In a 3 mm surgical wrist, a link pitches by ±90° on a cross pin. Design that pin. Positions run along its axis from the middle of the wrist.

- The base has two ears of hardened 420, which cracks if welded. Their inner faces are at ±1.15 mm, and their outsides lie on a Ø3.0 cylinder.
- One ear has a Ø0.70 bore. The other has a Ø0.50 bore, with a 90° countersink 0.70 across outside.
- The link's lug is 0.65 wide, sits in the middle and has a Ø0.70 bore.
- The lug presses on the pin with 36 N.
- Cords 0.12 thick slide on the bare pin beside the lug.
- The pin must stay in place under a 20 N push along its axis, and must not draw the ears together.
- The wrist passes a 3.6 mm bore.
- The wrist is used once. Yearly need: 10,000.

Bending rules here. With 18 N at the middle of each ear, M = 18 × (1.325 − 0.1625) = 20.9 N mm. A Ø0.67 shank, which leaves 0.03 of play in the lug, then sees 710 MPa. Cold-drawn 304 at 600 would yield, so the pin is 304 wire in spring temper, certified at 1400 MPa.

It is turned, and its shank is ground for the lug and cords. A shoulder stops on the inside of the ear with the smaller bore. A Ø0.48 tail passes through and is riveted to Ø0.58 in the countersink. That ear alone holds the pin, so the fork isn't squeezed.

Only the last 0.12 of the tail is annealed for riveting. At a shear strength of 400 MPa the head holds π × 0.50 × 0.07 × 400 = 44 N. A centre in the tail takes a pilot that leads the pin in. The other end is rounded and stands 0.05 proud.

The model, in FreeCAD:

```python
"""Pitch pin. Drawn as riveted in the base's ear with the smaller bore. The link's lug turns on its ground shank."""

import FreeCAD as App
import Part
from FreeCAD import Vector
from math import radians, tan

BODY_D = 3.0
BODY_R = BODY_D / 2
PIVOT_PLAY = 0.03
EDGE = 0.05  # lead-ins and softened edges
BASE_GAP = 2.3
PITCH_BORE = 0.7
PITCH_PIN_D = PITCH_BORE - PIVOT_PLAY
TAIL_BORE = 0.5
TAIL_PLAY = 0.02
HEAD_OVER, HEAD_RIM = 0.04, 0.03  # a head stands so far a side over its bore, and its blunt rim lies so far under its face
CENTRE_D, CENTRE_ANGLE = 0.15, 60  # a centre in each tail takes the pilot
RIVET_SUNK = 0.03  # riveted and flush ends lie this far under the crown of the round ears
PIN_END_R, PIN_PROUD = 0.1, 0.05


def pin_sketch(d, start, shoulder, bore):
    """Half section of a pin as riveted: shank from start to shoulder, tail in a bore, and the countersunk head with its centre."""
    tail, head, end = (bore - TAIL_PLAY) / 2, bore / 2 + HEAD_OVER, BODY_R - RIVET_SUNK
    rim, centre = end - HEAD_RIM, CENTRE_D / 2
    points = [(0, start), (d / 2, start), (d / 2, shoulder), (tail, shoulder), (tail, rim - head + tail), (head, rim), (head - HEAD_RIM, end),
              (centre, end), (0, end - centre / tan(radians(CENTRE_ANGLE / 2))), (0, start)]
    return Part.Face(Part.makePolygon([Vector(x, 0, z) for x, z in points]))


def shank_circles(shape):
    """Circular edges of the shank, from the lowest up."""
    circles = [e for e in shape.Edges if isinstance(e.Curve, Part.Circle) and abs(e.Curve.Radius - PITCH_PIN_D / 2) < 1e-4]
    return sorted(circles, key=lambda e: e.CenterOfMass.z)


section = pin_sketch(PITCH_PIN_D, -BODY_R - PIN_PROUD, BASE_GAP / 2, TAIL_BORE)
pin = Part.makeSolid(section.revolve(Vector(0, 0, 0), Vector(0, 0, 1), 360))
pin = pin.makeFillet(PIN_END_R, [shank_circles(pin)[0]])
pin = pin.makeChamfer(EDGE / 2, [shank_circles(pin)[-1]])

result = pin
Part.show(result)
```
